- The hood behind a robot's elbow is lifted to reach the wiring plugs and a motor. This part seals it each time it goes back.
- Hood rim: a rectangle of 142 × 114 mm with R14 corners, 2.5 mm wide, as cast. It faces a machined surface.
- From the rectangle's centre, pads of 6.5 mm stand at (±62, ±48) mm. They touch the machined surface and leave 1.3 mm under the rim.
- IP67, with washdown from any side, as the elbow turns over in use.
- One per robot, 4,000 a year.

With only four screws round a half-metre rim, the gasket must seal without much force between them. Soft closed-cell foam does that: 2 mm thick, it closes to 1.3 mm when the pads touch.

It is a frame 5 mm wide along the rim's outline. That is double the rim's 2.5 mm, which makes the soft frame easier to handle. The spare width all lies inside the rim, as the outer edges are flush, so it is the pads that must keep rim and foam in line. In each corner the frame grows inward round a 6.7 mm hole, which slips over the pad with 0.1 mm all round and keeps the gasket in place while the hood is screwed on. The foam is 1.9 mm wide on each hole's inner side and over 3 mm on its outer side.

A steel-rule die cuts it from sheet in one piece, so there is no joint that could leak.

The part in CadQuery (millimetres):

```python
"""Hood gasket."""

import cadquery as cq

FOAM = 2
CLEARANCE = {3: 3.4, 4: 4.5, 5: 5.5, 6: 6.6, 8: 9, 10: 11}
HOOD_LENGTH, HOOD_WIDTH = 142, 114
HOOD_SCREWS = [(u, v) for u in (-62, 62) for v in (-48, 48)]


def pad_diameter(thread):
    return CLEARANCE[thread] + 2


radius = 14
band = 5
screws = HOOD_SCREWS
hole = pad_diameter(4)
thickness = FOAM

opening = (
    cq.Workplane("XY")
    .rect(HOOD_LENGTH - 2 * band, HOOD_WIDTH - 2 * band)
    .extrude(thickness)
    .edges("|Z")
    .fillet(radius - band)
)
pads = cq.Workplane("XY").pushPoints(screws).circle(hole / 2 + 2).extrude(thickness)
holes = cq.Workplane("XY").pushPoints(screws).circle(hole / 2 + 0.1).extrude(thickness)

result = (
    cq.Workplane("XY")
    .rect(HOOD_LENGTH, HOOD_WIDTH)
    .extrude(thickness)
    .edges("|Z")
    .fillet(radius)
    .cut(opening)
    .union(pads)
    .cut(holes)
)
```
